Four cable looms plug into the foot of a robot arm, which travels on a rail. This part holds their bulkhead connectors.

Measured from the middle of the opening in the arm base's rear face:
- The face is milled. It reaches 44 mm up and 64 mm down, and narrows upward from 189 mm wide to 180. The opening is left as cast, 158 × 42 mm, with M5 threads round it on a 160 × 62 mm rectangle.
- Connectors, in any order along the opening: M32, M32, M25 and M20, with outer hexagons of 36, 36, 29 and 24 mm across flats.
- Their locknuts, 35, 35, 29 and 23 mm across flats and 5 mm thick, lie inside the opening. The thread behind each hexagon is 12 mm long.
- The looms are wired to the connectors on the bench, then the whole set is fitted.
- Plugs are pushed and pulled by hand.
- The connectors' shells are metal, and two of the looms feed the arm's motors at 230 V. The arm is earthed.
- 100 a year.

All four connectors have to fit side by side in 158 mm, so the row is worked out from the hexagons' corners. I place the centres at 57, 12, −30 and −64 mm, with the power end first. The two M32 hexagons need 41.6 mm and have 45. The end nuts reach 77.3 mm from the middle, inside the opening's 79. In height, 40.4 mm over the corners leaves only 0.8 mm each way in 42. The play of the holes can take 0.5 mm of that and a rough cast wall the rest, so the M32 nuts are held with two flats level while the connectors are tightened: 35 mm high, they have 3.5 mm each way.

The thread allows 12 mm for plate and nut, so 3 mm of S235 leaves plenty, and it doesn't flex under a hand pushing a plug. At least 11 mm of metal stays between the holes, each cut 0.5 mm over its thread.

The plate is 176 × 78 mm with 6 mm corners and covers the opening on all sides. It is a flat laser-cut piece, zinc-plated all over and then powder-coated on the front and edges only. Powder-coated all over, it would cut the connectors' shells off from the arm's earth, and a loose 230 V wire could make them live. So the whole back is masked from the powder: there the locknuts and the base's bare milled face touch the zinc, which conducts and keeps the steel from rusting.

The part in CadQuery (millimetres):

```python
"""Base plate. Carries the looms' four plugs"""

import cadquery as cq

CLEAR = {3: 3.4, 4: 4.5, 5: 5.5, 6: 6.6, 8: 9, 10: 11, 12: 13.5, 16: 18}
SKIRT_T = 3

LOOM_SOCKETS = {"power": (57, 32), "wrist": (12, 32), "encoders": (-30, 25), "tool": (-64, 20)}  # place across the plate, and thread

# The back, z = 0, is zinc-plated but masked from the powder coat: it earths the connectors' shells
plate = (
    cq.Workplane("XY")
    .rect(176, 78)
    .extrude(SKIRT_T)
    .edges("|Z")
    .fillet(6)
)
plate = plate.cut(
    cq.Workplane("XY").rarray(160, 62, 2, 2).circle(CLEAR[5] / 2).extrude(SKIRT_T)
)
for x, thread in LOOM_SOCKETS.values():
    plate = plate.cut(
        cq.Workplane("XY").center(x, 0).circle((thread + 0.5) / 2).extrude(SKIRT_T)
    )

result = plate
```
